When a loading trolley is pushed up to a wash cabinet, something at each side must steer it to the middle, so that its rails meet those inside. Sizes count from the midpoint between two studs on the cabinet's sill.

- Studs: M8, 38 mm apart on a level line, standing out of the sill's flat front.
- Trolley: its side face, when docked, runs 36 mm inboard of the midpoint. The side tube lies 20 to 60 mm above the studs.
- The trolley may arrive 25 mm off line. With its front still 170 mm from the sill it must be within 4 mm, because its lifting rollers then meet their ramps. Docked, it has 1 mm of play on each side.
- Sideways setting: at least 3 mm each way, for aligning the rails to 1 mm.
- Side push: 300 N.
- Detergent drips; the part may be knocked.
- 80 a year, for left and right.

This is a tongue that the trolley's side tube slides along, folded in one piece with the plate that bolts it to the sill. It is 6 mm stainless 304, laser-cut and bent once. The tongue lies 29 to 35 mm above the studs, so its edge meets the tube's side.

It reaches 235 mm out. At the tip it is only 20 mm wide, which leaves 26 mm beside the trolley's true line and catches one that is 25 mm off. Over the next 60 mm it widens to 64, and the trolley is within 4 mm before its rollers touch the ramps. From there it grows slowly to 70 mm, where 1 mm of play remains. Both edges have the same taper, so one part serves left and right.

The stud holes are slots 15 mm long, giving 3.5 mm of setting each way. A 300 N push at the tip twists the upright plate most: 300 × 235 / (70 × 6² / 3) = 84 MPa of shear, of about 120 at yield.

The part in build123d (millimetres):

```python
"""Docking guide. Set to the trolley's frame by its slots; it centres the trolley before the nose rollers reach their ramps."""

from build123d import *

X, Y, Z = Vector(1, 0, 0), Vector(0, 1, 0), Vector(0, 0, 1)
CUT = Mode.SUBTRACT
DOCK_STUDS, DOCK_STUD_Z, DOCK_GUIDE_W, DOCK_GUIDE_T, DOCK_GUIDE_Z = (-19, 19), 588, 70, 6, 623


def both(half):
    return (-half, half)


def outline(*points):
    return Face(Wire.make_polygon(points))


def folded(path, t):
    """The section of bent sheet: one face follows the path, the metal lies to its left, bends have an inner radius of t."""
    front = [Vector(p) for p in path]
    ways = [(b - a).normalized() for a, b in zip(front, front[1:])]
    left = [Z.cross(w) for w in ways]
    back = [p + (m + n) * (t / (1 + m.dot(n))) for p, m, n in zip(front, left[:1] + left, left + left[-1:])]
    face = outline(*front, *back[::-1])
    for k in range(1, len(front) - 1):
        outer, inner = (front[k], back[k]) if ways[k - 1].cross(ways[k]).Z > 0 else (back[k], front[k])
        for corner, radius in ((inner, t), (outer, 2 * t)):
            face = face.fillet_2d(radius, [face.vertices().sort_by_distance(corner)[0]])
    return face


def along(axis, span, section, mode=Mode.ADD):
    """Extrudes a section over a span of one axis; it is drawn in the other two, in the order x, y, z."""
    plane, way = {"x": (Plane.YZ, X), "y": (Plane.XZ, Y), "z": (Plane.XY, Z)}[axis]
    extrude(Pos(way * span[0]) * (plane * section), span[1] - span[0], dir=way, mode=mode)


top, half = DOCK_GUIDE_Z - DOCK_STUD_Z, DOCK_GUIDE_W / 2
side = [(-40, half), (-175, half - 3), (-235, half - 25)]
with BuildPart() as guide:
    along("z", (top - DOCK_GUIDE_T, top), outline(*side, *[(x, -y) for x, y in side[::-1]]))
    fillet(guide.edges().filter_by(Axis.Z).group_by(Axis.X)[0], 8)
    along("y", both(half), folded([(0, -18), (0, top), (-40, top)], DOCK_GUIDE_T))
    with BuildSketch(Plane.YZ):
        with Locations(*[(y, 0) for y in DOCK_STUDS]):
            SlotOverall(15, 9)
    extrude(amount=-DOCK_GUIDE_T, mode=CUT)

result = guide.part
```
